Design the drum that winds the rope of a weight-driven organ. The rope is 3 mm thick, and 7.4 m of it must go on; it pulls with 61 N. One end of the rope stays fixed in the drum.

The drum sits on a 12 mm steel arbor and turns with it through a 4 mm cross pin, 60 long, whose axis is 37.5 mm from the drum's left face. A steel ratchet, 5 mm thick, is screwed flat on that left face with three 3 x 25 screws at 22 mm radius.

A bell and other works stand close by: keep within 92 mm diameter and 71 mm length. It is wound by hand once a day, indoors. Twelve a year.

A 66 mm barrel puts the rope's centre at 34.5 mm, so the torque is 61 x 34.5 = 2.1 N m. Between the flanges there are 61.5 mm, or 20 turns. One layer therefore holds only about 4.3 m, and the rope needs two.

The flanges are 88 mm across and 4 thick. They stand 11 mm above the barrel, which leaves 5 mm over the second layer. Overall length is 69.5.

I turn it from beech in one piece, bored 12.1. The cross pin's hole goes right through at 4.05. As the pin is 60 long in a 66 mm barrel, its ends lie 3 mm below the rope.

The rope's end is glued into a radial hole, 3.2 wide and 18 deep, near the right flange. The ratchet's screws get 2.1 mm pilot holes, 21.5 deep.

The model, in FreeCAD:

```python
"""Drum, with its axis along z. Its left face lies at z = 5; the ratchet fills the 5 mm below it."""

import math
import FreeCAD as App
import Part
from FreeCAD import Vector

LEFT = Vector(-1, 0, 0)
RIGHT = Vector(1, 0, 0)
UP = Vector(0, 0, 1)


def polar(radius, angle, centre=(0, 0)):
    return centre[0] + radius * math.cos(math.radians(angle)), centre[1] + radius * math.sin(math.radians(angle))


GLUE = 0.05
RUN = 0.1
UPRIGHT_XY = (155, 18)
DRUM_D, DRUM_X, DRUM_FLANGE = 66, (62.5, 132), (88, 4)  # holds 7.4 m of rope in two layers, with 5 mm of rim over them
DRUM_ARBOR_D = 12
DRUM_PIN_X = 100
RATCHET_T = 5
RATCHET_SCREW_R = 22
RATCHET_SCREW_D, RATCHET_SCREW_LENGTH = 3, 25
ROPE_D = 3
FALLS = 4
SHEAVE_PITCH_D = 36
ROPE_TURNS = 4
DEAD_END, TACKLE_YAW = (79, UPRIGHT_XY[1]), 75
ROPE_HOLE = polar((FALLS - 1) * SHEAVE_PITCH_D, TACKLE_YAW, DEAD_END)
OVERLAP = 1  # the cutters start this far outside the surface


def holes(points, way, d, depth):
    return [Part.makeCylinder(d / 2, depth + OVERLAP, Vector(*point) - way * OVERLAP, way) for point in points]


def stepped(*steps, z=0):
    """Coaxial cylinders from steps of (diameter, length), stacked from z upwards."""
    cylinders = []
    for d, length in steps:
        cylinders.append(Part.makeCylinder(d / 2, length, Vector(0, 0, z)))
        z += length
    return cylinders[0].multiFuse(cylinders[1:]).removeSplitter()


length = DRUM_X[1] - DRUM_X[0]
part = stepped(DRUM_FLANGE, (DRUM_D, length - 2 * DRUM_FLANGE[1]), DRUM_FLANGE, z=RATCHET_T)
part = part.cut(Part.makeCylinder((DRUM_ARBOR_D + RUN) / 2, length + 2 * OVERLAP, Vector(0, 0, RATCHET_T - OVERLAP)))

cutters = holes([(-DRUM_D / 2, 0, DRUM_PIN_X - DRUM_X[0] + RATCHET_T)], RIGHT, 4 + GLUE, DRUM_D + OVERLAP)
cutters += holes([(DRUM_D / 2, 0, ROPE_HOLE[0] + (ROPE_TURNS + 1) * ROPE_D - DRUM_X[0] + RATCHET_T)], LEFT, ROPE_D + 0.2, 18)  # the rope's end is glued in
# pilot holes for the ratchet's wood screws
cutters += holes([(*polar(RATCHET_SCREW_R, a), RATCHET_T) for a in (0, 120, 240)], UP, 0.7 * RATCHET_SCREW_D, RATCHET_SCREW_LENGTH - RATCHET_T + 1.5)
for cutter in cutters:
    part = part.cut(cutter)

result = part
Part.show(result)
```
